- Right end wall of an extruder's cabinet, outside its tube frame. y from the cabinet's front, z from the floor.
- Inside front panel and roof: y 2 to 718, z 125 to 1178. Above z 940 the front panel leans back, to y 110 at z 1180.
- The 83 kg motor leaves through this wall on a crane's jib. Its axis is at y 262.5, z 756; it is 260 wide, from z 626 to 956, lifting eye on top.
- A cover then closes that opening: eight M5 screws round y 262, z 835, at ±173 and ±248 and midway between. It must lie flat.
- Filter fan: 224 mm square opening at y 560, z 300.
- Main switch: 22 mm, 3.2 mm key up, at y 625, z 1000.
- Mains gland, 40 mm thread, at y 625, z 830.
- Earth stud inside, y 530, z 1100.
- 12 a year.

This wall has to let the motor out and still carry fan, switch and mains cable. It is a flat 2 mm sheet of 304, laser-cut, welded to the end posts and brushed. The switchgear's openings lie behind the motor's, so the motor comes out past them.

The opening is 320 × 470 with 10 mm corners, from y 102 to 422 and z 600 to 1070. That gives about 30 mm on either side of the motor and 26 below it. Above it there are 114 mm, because the crane's jib has to reach in over the eye.

An M5 thread cut in 2 mm would have only two and a half turns, so the cover's screws go into eight rivet nuts. Their 7 mm holes are countersunk to 10, which keeps the heads flush under the cover.

The switch's 22.5 mm hole has a notch for its key, so the switch can't turn with its knob.

CAD program (build123d, mm):

```python
"""Right panel."""

import math
from build123d import *

DEPTH = 720
TOP = 1180
SKIRT = 125
KNEE = 940
DESK_RUN = 110
SKIN = 2
DEVICE_HOLE = 22.5
HATCH_AT, HATCH, HATCH_LAP = (262, 835), (320, 470), 26  # in the right end, in line with the motor
HATCH_SCREWS = [(HATCH_AT[0] + y * (HATCH[0] + HATCH_LAP) / 2, HATCH_AT[1] + z * (HATCH[1] + HATCH_LAP) / 2) for y in (-1, 0, 1) for z in (-1, 0, 1) if y or z]
SWITCH_AT, GLAND_AT, FANS_AT, FAN_CUT = (625, 1000), (625, 830), ((560, 300), (HATCH_AT[0], 756)), 224  # the first fan, for the switchgear, is in this wall; the second, for the motor, is in the cover and isn't cut here
GLAND_HOLE = 40.5
SWITCH_NOTCH = (3.2, 13)
RIVET_NUT = {5: (7, 10, 12, 7), 6: (9, 12, 14, 8)}  # hole, countersunk head, length as set, length of thread
CUT, ORIGIN = Mode.SUBTRACT, ((0, 0),)


def outline(*corners):
    """A polygon; a third number rounds that corner."""
    with BuildSketch() as sketch:
        with BuildLine():
            Polyline(*[corner[:2] for corner in corners], close=True)
        make_face()
        for u, v, radius in (corner for corner in corners if len(corner) == 3):
            fillet(sketch.vertices().sort_by_distance((u, v, 0))[0], radius)
    return sketch.sketch


def rounded(u0, u1, v0, v1, radius):
    with BuildSketch() as sketch:
        with Locations(((u0 + u1) / 2, (v0 + v1) / 2)):
            RectangleRounded(u1 - u0, v1 - v0, radius)
    return sketch.sketch


def tablet(width, height, radius, at=(0, 0)):
    return rounded(at[0] - width / 2, at[0] + width / 2, at[1] - height / 2, at[1] + height / 2, radius)


def across(axis, level):
    return {"X": Plane.YZ.offset(level), "Y": Plane.XZ.offset(-level), "Z": Plane.XY.offset(level)}[axis]


def prism(sketch, start, end, axis="Z", mode=Mode.ADD):
    extrude(across(axis, min(start, end)) * sketch, amount=abs(end - start), dir=getattr(Axis, axis).direction, mode=mode)


def block(x0, x1, y0, y1, z0, z1, mode=Mode.ADD):
    with Locations(((x0 + x1) / 2, (y0 + y1) / 2, (z0 + z1) / 2)):
        Box(abs(x1 - x0), abs(y1 - y0), abs(z1 - z0), mode=mode)


def rod(diameter, start, end, axis="Z", at=ORIGIN, mode=Mode.ADD):
    middle = (start + end) / 2
    with Locations(*[{"X": (middle, u, v), "Y": (u, middle, v), "Z": (u, v, middle)}[axis] for u, v in at]):
        Cylinder(diameter / 2, abs(end - start), rotation={"X": (0, 90, 0), "Y": (90, 0, 0), "Z": (0, 0, 0)}[axis], mode=mode)


def hole(diameter, start, end, axis="Z", at=ORIGIN):
    rod(diameter, start, end, axis, at, CUT)


def countersunk(diameter, mouth, end, axis="Z", at=ORIGIN):
    """A cone of 45 degrees that narrows to the diameter at its end."""
    depth, inward = abs(end - mouth), getattr(Axis, axis).direction * (end - mouth)
    with Locations(*[Plane(across(axis, mouth).from_local_coords(place), z_dir=inward) for place in at]):
        Cone(diameter / 2 + depth, diameter / 2, depth, align=(Align.CENTER, Align.CENTER, Align.MIN), mode=CUT)


def bored(diameter, mouth, end, axis="Z", at=ORIGIN, lead=1):
    """A seat with its lead-in."""
    hole(diameter, mouth, end, axis, at)
    countersunk(diameter - 0.4, mouth, mouth + math.copysign(lead + 0.2, end - mouth), axis, at)


def rivet_nut_holes(size, mouth, end, axis="Z", at=ORIGIN):
    body, head, *_ = RIVET_NUT[size]
    bored(body, mouth, end, axis, at, (head - body) / 2)


def desk_inside():
    """The room behind the front panel, across X."""
    lean = math.atan2(DESK_RUN, TOP - KNEE)
    knee, brow = KNEE - SKIN * math.tan(lean / 2), DESK_RUN + SKIN * math.tan(math.pi / 4 - lean / 2)
    return outline((SKIN, SKIRT), (DEPTH - SKIN, SKIRT), (DEPTH - SKIN, TOP - SKIN), (brow, TOP - SKIN, SKIN), (SKIN, knee, SKIN))


def switch_key(play=0):
    """IEC 60947-5-1: the notch that keeps a rotary switch from turning in its hole."""
    width, reach = SWITCH_NOTCH
    return rounded(play - width / 2, width / 2 - play, 0, reach - play, 0.3)


with BuildPart() as part:
    prism(desk_inside(), 0, SKIN, "X")
    y, z = FANS_AT[0]
    block(0, SKIN, y - FAN_CUT / 2, y + FAN_CUT / 2, z - FAN_CUT / 2, z + FAN_CUT / 2, CUT)
    prism(tablet(*HATCH, 10, HATCH_AT), 0, SKIN, "X", CUT)
    rivet_nut_holes(5, SKIN, 0, "X", HATCH_SCREWS)
    hole(DEVICE_HOLE, 0, SKIN, "X", [SWITCH_AT])
    prism(Pos(*SWITCH_AT) * switch_key(), 0, SKIN, "X", CUT)
    hole(GLAND_HOLE, 0, SKIN, "X", [GLAND_AT])

result = part.part
```
